A guide robot has a soft contact edge round its front that feels a touch near the floor, and this part holds that edge in line. Measure from the floor point midway between the drive wheels, x forward and z up. The edge's groove is 4 mm high, from z 34 to 38, and 4 mm deep; its floor runs along x 258 and y ±241, joined by corners of 126 mm radius. The chassis above has M6 threads at (243, ±82) and (112, ±228), with 12 mm spacers whose lower ends are at z 38. Two casters need 60.5 mm of room round (173, ±155), and the tyres reach forward to x 85. Against a wall, the drive can push with 240 N at the nose. We need 1,000 a year, for indoor floors that get mopped.

The groove fixes the thickness at 4 mm and the outer outline, so this is a flat part: laser-cut S235, zinc plated against mop water. At 1,000 a year a stamping die wouldn't pay.

I make it an open band 17 mm wide that follows the groove and ends at x 97, 12 mm ahead of the tyres. Round lobes of 20 mm give the spacers a full seat, with 6.6 mm holes for the M6 screws. Across the nose the spacers are 164 mm apart: 240 N x 164 mm / 4 = 9.8 N m. On 4 x 17² / 6 = 193 mm³ that is 51 MPa.

The casters' room cuts into the band and leaves about 8 mm at each front corner. That is the weak place, and a hard knock on a corner has to be tested.

The part in FreeCAD (millimetres):

```python
"""Bumper plate. Its underside is at z 0 here, which is 34 mm above the floor; x and y are the robot's."""

import FreeCAD as App
import Part
from FreeCAD import Vector

SIDES = (1, -1)  # left, right
CLEAR = {3: 3.4, 4: 4.5, 6: 6.6, 8: 9}  # clearance holes; a hole at a screw's own size is tapped


def both_sides(*points):
    return [(x, side * y) for x, y in points for side in SIDES]


BASE_REAR, BASE_FRONT, BASE_HALF = -269, 267, 250
BASE_REAR_R, BASE_FRONT_R = 105, 135
CASTERS = both_sides((173, 155), (-187, 177))
CASTER_SWEEP = 60.5
BUMPER_SPACERS = both_sides((243, 82), (112, 228))
WHEEL_D = 170
FRAME_T = 4


def base_plan(inset=0):
    rear, front, half = BASE_REAR + inset, BASE_FRONT - inset, BASE_HALF - inset
    plan = Part.makeBox(front - rear, 2 * half, FRAME_T, Vector(rear, -half, 0))
    for x, r in ((rear, BASE_REAR_R - inset), (front, BASE_FRONT_R - inset)):
        corners = [
            e for e in plan.Edges
            if abs(e.CenterOfMass.x - x) < 0.01 and abs(e.CenterOfMass.z - FRAME_T / 2) < 0.01
        ]
        plan = plan.makeFillet(r, corners)
    return plan


def circles(points, d):
    """Discs as thick as the plate, with their seams towards -x."""
    discs = []
    for x, y in points:
        disc = Part.makeCylinder(d / 2, FRAME_T)
        disc.Placement = App.Placement(Vector(x, y, 0), App.Rotation(Vector(0, 0, 1), 180))
        discs.append(disc)
    return discs


outer, inner = base_plan(9), base_plan(26)
plate = outer.cut(inner)
plate = plate.common(Part.makeBox(400, 600, FRAME_T, Vector(WHEEL_D / 2 + 12, -300, 0)))
plate = plate.cut(circles(CASTERS[:2], 2 * CASTER_SWEEP))
for x, y in BUMPER_SPACERS:
    plate = plate.fuse(Part.makeCylinder(10, FRAME_T, Vector(x, y, 0)))
plate = plate.removeSplitter()
plate = plate.cut(circles(BUMPER_SPACERS, CLEAR[6]))

result = plate.removeSplitter()
Part.show(result)
```
